- Clamps the outer ring of a motor's front bearing into its seat, against 200 N of axial load.
- Datum: the bearing's rear face, which stands 0.2 mm proud of the seat's hub.
- Bearing: 47 mm outside. Only the outer 3 mm of its face may be touched; seal and inner ring must run free.
- Shaft through the middle: 26 mm.
- Two M5 screws come through the hub from the front, on radius 36.5, opposite each other. They end 8.5 mm behind the datum and pull about 1 kN each at 1 N m.
- Room: 87.9 mm across at the datum; the winding begins 15.7 mm behind.
- Sealed, dry space.
- 1,500 a year.

A flat plate does this, so it is laser cut from S235, tapped in a jig and zinc plated. No press tool is needed.

The 41 bore bears on the outer 3 mm of the ring and clears the rest. The body is 60 across. Two ears, 13 wide, carry the M5 threads, and the overall length of 86 fits the room. Fillets of R4 ease the ears into the ring.

Bending across the bore sets the thickness. If the bearing pushes back evenly on radius 22, that section sees 1,000 N × (36.5 − 14) = 22.5 N m. Two strips of 9.5 × 6 have 114 mm³, so the stress is 197 MPa, below the steel's 235. A 5 mm plate would reach 284 MPa. The 6 mm also gives the screws 1.2 diameters of thread.

The clamping force of 2 kN is ten times the axial load.

The model, in FreeCAD:

```python
"""Bearing retainer."""

import FreeCAD as App
import Part
from FreeCAD import Vector

RETAINER_R = 36.5
RETAINER_THICK, RETAINER_D, RETAINER_BORE, RETAINER_EAR, RETAINER_BLEND = 6, 60, 41, 13, 4

ear_r = RETAINER_EAR / 2
slot = Part.Wire([
    Part.LineSegment(Vector(-RETAINER_R, -ear_r, 0), Vector(RETAINER_R, -ear_r, 0)).toShape(),
    Part.Arc(
        Vector(RETAINER_R, -ear_r, 0),
        Vector(RETAINER_R + ear_r, 0, 0),
        Vector(RETAINER_R, ear_r, 0),
    ).toShape(),
    Part.LineSegment(Vector(RETAINER_R, ear_r, 0), Vector(-RETAINER_R, ear_r, 0)).toShape(),
    Part.Arc(
        Vector(-RETAINER_R, ear_r, 0),
        Vector(-RETAINER_R - ear_r, 0, 0),
        Vector(-RETAINER_R, -ear_r, 0),
    ).toShape(),
])
ears = Part.Face(slot).extrude(Vector(0, 0, RETAINER_THICK))

retainer = Part.makeCylinder(RETAINER_D / 2, RETAINER_THICK).fuse(ears).removeSplitter()

# Upright edges where the ears meet the disc
corners = [
    e for e in retainer.Edges
    if e.BoundBox.ZLength > RETAINER_THICK / 2
    and abs(e.CenterOfMass.y) > 1
    and abs(e.CenterOfMass.x) < RETAINER_D / 2
]
retainer = retainer.makeFillet(RETAINER_BLEND, corners)

retainer = retainer.cut(Part.makeCylinder(RETAINER_BORE / 2, RETAINER_THICK))
for x in (RETAINER_R, -RETAINER_R):
    retainer = retainer.cut(Part.makeCylinder(5 / 2, RETAINER_THICK, Vector(x, 0, 0)))

result = retainer
Part.show(result)
```
